Corner joint for the welded tube frame of a test stand. Four identical ones are used, all the same way round, one at each corner of a 955 mm square. Datum: the joint's centre, with y up and z toward the test plate.

- Tube ends are 22 mm across and are TIG welded on, square to their axes, 30 mm from the centre. They arrive along x, z and downward, and at 45° between any two of these axes.
- On top, at y = 30 mm: a round stub with an M8 stud 14 mm long.
- In front, at z = 30 mm, on the two joints next to the plate: an M8 screw that enters 13 mm and holds an upright. On the other two, a tube lands there. A test shock of 155 N m, spread over two uprights 955 mm apart, pulls on it with about 160 N.
- Indoors; eight a year.

Every tube needs a flat, square landing 30 mm from the centre, both along the axes and at 45° between them. A plain cube has only the first kind, and a ball has no flats at all. So I start from a 60 mm cube and mill its twelve edges off until they too lie 30 mm from the centre.

That gives eighteen flats. The six square ones are 24.9 mm wide, which takes a 22 mm tube end with a little over 1 mm all round for the weld. One shape fits all four corners.

Two M8 threads, 17 mm deep, go into the top and front, longer than the 14 mm stud and the 13 mm of screw. Their drilled ends stop short of each other. On the two rear joints a tube covers the front thread, which stays unused. A pull of 160 N is very little for M8 in aluminium.

It is sawn from 60 mm square 6061-T6 bar, which welds well; four edges are milled in each set-up.

The part in CadQuery (millimetres):

```python
"""Node."""

from math import radians, sqrt, tan
import cadquery as cq

NODE = 60
NODE_TAP = 17

PITCH = {1.6: 0.35, 2: 0.4, 2.5: 0.45, 3: 0.5, 4: 0.7, 5: 0.8, 6: 1, 8: 1.25}


def tapped(d, depth):
    """A blind tapped hole to cut, down from the origin, drilled three pitches deeper than its thread."""
    drill = (d - PITCH[d]) / 2
    bottom = depth + 3 * PITCH[d]
    return (
        cq.Workplane("XZ")
        .polyline([
            (0, 0),
            (d / 2, 0),
            (d / 2, -depth),
            (drill, -depth),
            (drill, -bottom),
            (0, -bottom - drill / tan(radians(59))),
        ])
        .close()
        .revolve(360, (0, 0), (0, 1))
    )


node = cq.Workplane("XY").box(NODE, NODE, NODE)
for plane in ("XY", "YZ", "XZ"):
    node = node.intersect(cq.Workplane(plane).polygon(4, NODE * sqrt(2)).extrude(NODE, both=True))

tap = tapped(8, NODE_TAP).translate((0, 0, NODE / 2))
node = node.cut(tap).cut(tap.rotate((0, 0, 0), (1, 0, 0), -90))

result = node
```
